Each shock absorber of a tracked robot hangs from a pin between two side plates.

- Plates: 4 mm thick, inner faces 67 mm apart, each with an 11 mm reamed hole.
- Shock eye: 14 mm wide, 16.05 mm bore, midway between the plates. It turns through a few degrees under load and must stay in the middle.
- On one side of the eye a loose sleeve, 16.1 mm bore and 20 mm outside, keeps the distance. Nothing does so on the other side.
- The pin goes into the first plate, then the shock and the sleeve go on, then the second plate. An M8 x 16 screw with a 1.6 mm washer holds each plate against the pin.
- Load at the eye: up to 4,400 N, often repeated.
- Mud and water. 480 a year.

Taken as a beam between the plates, the pin bends with 2,200 N x 30 mm = 66 N m under the eye. At 15.96 mm diameter that is 165 MPa, over and over, so I turn it from 42CrMo4. Mild steel would have little in hand. Zinc plating keeps the wet off.

Only one side has a sleeve, so the pin brings its own stop on the other: a 20 mm shoulder that ends 7.15 mm from the middle. The eye gets 0.15 mm of play a side and still slides on from the free end.

Each end steps down to a 10.96 mm spigot for the plate's hole. It is 3.5 mm long in a 4 mm plate, so washer and screw clamp the plate and don't bottom on the pin. The M8 threads are 18 mm deep. Their drill holes stop about 14 mm short of the middle, so the pin is solid where it bends most.

CAD program (build123d, mm):

```python
"""Upper shock pin."""

from build123d import *

PITCH = {3: 0.5, 4: 0.7, 5: 0.8, 6: 1, 8: 1.25, 10: 1.5}  # ISO coarse threads
PLATE_T, PLATE_OUT = 4, 37.5
PLATE_IN = PLATE_OUT - PLATE_T
SHOCK_SPIGOT_D = 11
SPIGOT_L = PLATE_T - 0.5
SPIGOT_PLAY = 0.04
SHOCK_PIN_D = 15.96
SHOCK_SHOULDER_D = 20
SHOCK_M = 8
SHOCK_TAP = 18
EYE_W = 14
EYE_PLAY = 0.15
UP = (Align.CENTER, Align.CENTER, Align.MIN)
CUT = Mode.SUBTRACT


def rod(d, z0, z1, mode=Mode.ADD):
    with Locations((0, 0, min(z0, z1))):
        Cylinder(d / 2, abs(z1 - z0), align=UP, mode=mode)


def taper(d0, z0, d1, z1, mode=Mode.ADD):
    (z0, d0), (z1, d1) = sorted([(z0, d0), (z1, d1)])
    with Locations((0, 0, z0)):
        Cone(d0 / 2, d1 / 2, z1 - z0, align=UP, mode=mode)


def rims(part, *at):
    """The circular edges about z that have these (diameter, z)."""
    return [e for e in part.edges().filter_by(GeomType.CIRCLE) for d, z in at if abs(2 * e.radius - d) < 1e-3 and (e.arc_center - Vector(0, 0, z)).length < 1e-3]


def tap_core(m):
    return round(m - PITCH[m] + 0.01, 1)


def tap_drill_depth(m, depth):
    return depth + 3 * PITCH[m]


def tapped(m, depth, z=0, way=-1):
    """A blind thread from the face at z, with its pilot hole and the drill's point."""
    core, floor = tap_core(m), z + way * tap_drill_depth(m, depth)
    rod(m, z, z + way * depth, CUT)
    rod(core, z, floor, CUT)
    taper(core, floor, 0, floor + way * 0.18 * core, CUT)


def spigot(part, d, shoulder, way):
    """It locates a pin in a plate's reamed hole."""
    rod(d - SPIGOT_PLAY, shoulder, shoulder + way * SPIGOT_L)
    chamfer(rims(part, (d - SPIGOT_PLAY, shoulder + way * SPIGOT_L)), 0.3)


EYE_ROOM = EYE_W / 2 + EYE_PLAY
half = PLATE_IN

with BuildPart() as pin:
    rod(SHOCK_PIN_D, -half, half)
    rod(SHOCK_SHOULDER_D, -half, -EYE_ROOM)
    chamfer(rims(pin, (SHOCK_PIN_D, half), (SHOCK_SHOULDER_D, -half), (SHOCK_SHOULDER_D, -EYE_ROOM)), 0.3)
    for way in (-1, 1):
        spigot(pin, SHOCK_SPIGOT_D, way * half, way)
        tapped(SHOCK_M, SHOCK_TAP, way * (half + SPIGOT_L), -way)

result = pin.part
```
